- Front face of a stacker's fork carriage. It joins both forks to the roller cheeks and stops the pallet at the heel.
- Datum: the forks' top face on the centre line; heights upward.
- Forks: centred at x = ±195. Behind the face each has two upright ribs, 15 thick, at 72.5 either side of its centre, meeting it up to height 232.
- Cheeks, behind: x = 167 to 187 on each side, heights 27 to 392.
- Between the cheeks, a shelf at heights 242 to 262 holds the lift chain. The nut under it must be within a hand's reach from the load side.
- Side bars close the outer edges at x = ±285, up to height 402.
- Load: 1,000 kg at 600 mm from the face, which is 4.9 kN and 2.94 kN m a fork.
- 60 a year, indoors.

The ribs and the cheeks do not line up, so this plate has to carry the forks' moment sideways between them. That sets its thickness.

Over the 232 mm of rib height, 2.94 kN m becomes a couple of 12.7 kN, or 6.3 kN a rib. The outer rib stands 80 mm outboard of the cheek. If half the height resists, 12 mm plate sees 6,300 x 80 / 2,784 = 181 MPa. Plate of 8 mm would see over 400 MPa, beyond S355.

One flat laser-cut plate, 570 x 402 mm, gives every neighbour a straight line to weld to. Its lower edge is level with the forks' top, and its upper edge with the side bars.

A window of 150 x 132 mm below the shelf lets a hand reach up to the chain's nut. It stays 40 mm clear of the inner ribs, and its 20 mm corner radii keep cracks from starting.

The part in CadQuery (millimetres):

```python
"""Apron. Here z counts from the floor with the forks lowered, so the datum, their top face, lies at z = 88."""

import cadquery as cq

MAST_HALF = 285
FORK_TOP = 88
APRON_T = 12
APRON_TOP = 490
ANCHOR_SHELF_Z = 330


def window(x, y, r):
    """A cut-out with round corners, through the apron's thickness."""
    return (
        cq.Workplane("XZ")
        .moveTo(sum(x) / 2, sum(y) / 2)
        .rect(abs(x[1] - x[0]), abs(y[1] - y[0]))
        .extrude(APRON_T)
        .edges("|Y")
        .fillet(r)
    )


def make_apron():
    return (
        cq.Workplane("XZ")
        .moveTo(0, (FORK_TOP + APRON_TOP) / 2)
        .rect(2 * MAST_HALF, APRON_TOP - FORK_TOP)
        .extrude(APRON_T)
        .cut(window((-75, 75), (FORK_TOP + 70, ANCHOR_SHELF_Z - 40), 20))
    )


result = make_apron()
```
